Inside a bench microtome, the 24 V supply and the controller board stand back to back on one carrier. Datum: the carrier's middle, at the deck, in the plane facing the board. The sheet runs from front to rear, with the board on its right, seen from the machine's front.

- Deck: two M5 threads at ±40 mm, 16 mm out on the board's side.
- Supply: 129 mm high, 97 wide, 30 deep, 340 g. M3 threads at ±38.5 mm, 21.5 and 126.5 mm high; screws may enter 3 mm at most.
- Board: 108 x 96 mm, on pressed-in standoffs that need 4.2 mm holes at ±49 mm, 41 and 127 mm high.
- Above them, room for cable mounts and an earth stud. One mount, for the moving carriage's cable, has an M3 screw 30 mm to the rear and 142 mm high.
- The frame's column stands 62 mm to the front; the hood leaves 210 mm of height.
- The supply takes 230 V, so the carrier must be earthed.
- 10 to 40 °C, 300 a year.

One upright sheet with a bent foot carries both units, so they are mounted on the bench and set in as one piece. It is DC01 steel, laser-cut, bent once and zinc plated. An earth stud can be welded to it.

The sheet is 1.9 mm thick. A 4 mm screw then enters the supply by 2.1 mm, within the 3 mm allowed. Strength is no issue: the supply's weight, 3.3 N at 15 mm, makes 50 N mm on a section of 112 × 1.9²/6 = 67 mm³, under 1 MPa.

The foot is 26 mm deep and points to the board's side. On the other side the supply, 30 mm deep, would stand over the deck screws and keep a key from them.

The upright is 112 mm wide, which leaves 4.9 mm of sheet beside the board's holes and 6 mm to the column. At 174 mm high it rises about 36 mm above the supply, for the earth stud and the cable mounts. The carriage cable's mount has its own tapped hole, because that cable moves at every stroke.

CAD program (FreeCAD, mm):

```python
"""Chassis."""

import math

import FreeCAD as App
import Part
from FreeCAD import Vector

UP = Vector(0, 0, 1)
REAR = Vector(1, 0, 0)
LEFT = Vector(0, 1, 0)
RIGHT = Vector(0, -1, 0)
SIDES = (-1, 1)
CLEAR = {3: 3.4, 4: 4.5, 5: 5.5, 6: 6.6}  # ISO 273 medium
THIN = 1.9
MEDIUM = 3.04
BEND_R = {THIN: 2, MEDIUM: 2.5}
DECK = 66
HEAD_Z = 211
CHASSIS_X = -92
CHASSIS_Y = 100
CHASSIS_HALF = 56
CHASSIS_TOP = 240
SUPPLY_Z = 140
BOARD_Z = 150
CHASSIS_SCREWS = [(s * 40, 84) for s in SIDES]
SUPPLY_HOLES = [(s * 38.5, t * 52.5) for s in SIDES for t in SIDES]
BOARD_HOLES = [(s * 49, t * 43) for s in SIDES for t in SIDES]
ANCHOR_SCREW = 9
LOOP_ANCHORS = {  # what it is screwed to, where, the way that face looks, the way the wires run
    "carriage": ("Feed housing-1", Vector(-100, 10, HEAD_Z + 31), UP, LEFT),
    "loop": ("Chassis-1", Vector(-62, CHASSIS_Y, 217), RIGHT, REAR),
}


def at(point, way, across):
    """A place whose z points along way."""
    return App.Placement(point, App.Rotation(across, way.cross(across), way, "ZXY"))


def point(place, *local):
    return place.multVec(Vector(*local))


def drill(part, places, way, d, depth):
    return part.cut([Part.makeCylinder(d / 2, depth, Vector(*p), way) for p in places])


ANCHOR_PLACES = [at(*place) for _, *place in LOOP_ANCHORS.values()]


def angle_section(foot, height, t):
    """Face of a bent sheet: its upright stands on u = 0 to t, its foot runs to u = foot."""

    def corner(u, v):
        return Vector(-CHASSIS_HALF, t - u, v)

    inner = BEND_R[t]
    outer = inner + t
    mid_outer = outer - outer * math.sqrt(0.5)
    mid_inner = outer - inner * math.sqrt(0.5)
    edges = [
        Part.Arc(corner(0, outer), corner(mid_outer, mid_outer), corner(outer, 0)).toShape(),
        Part.LineSegment(corner(outer, 0), corner(foot, 0)).toShape(),
        Part.LineSegment(corner(foot, 0), corner(foot, t)).toShape(),
        Part.LineSegment(corner(foot, t), corner(outer, t)).toShape(),
        Part.Arc(corner(outer, t), corner(mid_inner, mid_inner), corner(t, outer)).toShape(),
        Part.LineSegment(corner(t, outer), corner(t, height)).toShape(),
        Part.LineSegment(corner(t, height), corner(0, height)).toShape(),
        Part.LineSegment(corner(0, height), corner(0, outer)).toShape(),
    ]
    return Part.Face(Part.Wire(edges))


chassis = angle_section(26, CHASSIS_TOP - DECK, THIN).extrude(Vector(2 * CHASSIS_HALF, 0, 0))
chassis = drill(chassis, [(x, y - CHASSIS_Y, 0) for x, y in CHASSIS_SCREWS], UP, CLEAR[5], THIN)
chassis = drill(chassis, [(x, 0, SUPPLY_Z - DECK + z) for x, z in SUPPLY_HOLES], LEFT, CLEAR[3], THIN)
chassis = drill(chassis, [(x, 0, BOARD_Z - DECK + z) for x, z in BOARD_HOLES], LEFT, 4.2, THIN)
anchor = point(ANCHOR_PLACES[1], 0, -ANCHOR_SCREW, 0) - Vector(CHASSIS_X, CHASSIS_Y, DECK)
chassis = drill(chassis, [anchor], LEFT, 3, THIN)

result = chassis
Part.show(result)
```
